The operating console of a walking trainer is a shallow steel box, closed below by an aluminium tray that carries the electronics. Ten posts hold the tray to the box's top.

Each post spans 55.8 mm, from the underside of the 1 mm steel top to the upper face of the 1.2 mm tray. The tray has a 4.5 mm hole at each post for an M4 × 8 screw from below. The top is the visible face, so nothing may come through it.

The tray and its units weigh only a few kilograms, but plugs are pushed and pulled on its underside. It comes off for service. Wiring and units crowd the space round the posts, so keep them slender.

We build 200 consoles a year, so 2,000 posts.

Nothing may show on top, so the post is welded to the underside of the sheet and takes its screw at the lower end only. That asks for a weldable steel, and S235 round bar does it with two operations: saw to 55.8 mm, then drill and tap one end.

I choose 8 mm bar. It leaves 2 mm of wall outside an M4 thread and takes little room among the wires. A larger bar would put more weld heat into a 1 mm visible sheet.

The thread is 10 mm deep. An M4 × 8 screw reaches 6.8 mm past the 1.2 mm tray, so it clamps before it bottoms. The length matters most, since all ten posts have to meet the tray together, so they are sawn to one stop.

CAD program (build123d, mm):

```python
"""Console pillar."""

from build123d import *

FACING = 1
SKIN = 1.2
PITCH = {3: 0.5, 4: 0.7, 5: 0.8, 6: 1, 8: 1.25, 10: 1.5, 12: 1.75}
CONSOLE_THICK = 58
Z = Vector(0, 0, 1)
BASE = (Align.CENTER, Align.CENTER, Align.MIN)
CUT = Mode.SUBTRACT


def bore(points, way, d, depth):
    with Locations(*[Plane(p, z_dir=way) for p in points]):
        Cylinder(d / 2, depth, align=BASE, mode=CUT)


def drill(points, way, d, depth):
    """A blind hole that ends in the drill's point."""
    bore(points, way, d, depth)
    with Locations(*[Plane(Vector(p) + way * depth, z_dir=way) for p in points]):
        Cone(d / 2, 0, 0.3 * d, align=BASE, mode=CUT)


def tap(points, way, size, depth):
    drill(points, way, round(size - PITCH[size], 1), depth + 3 * PITCH[size])
    bore(points, way, size, depth)


BAND_H = CONSOLE_THICK - FACING - SKIN

with BuildPart() as piece:
    Cylinder(4, BAND_H, align=BASE)
    tap([(0, 0, 0)], Z, 4, 10)

result = piece.part
```
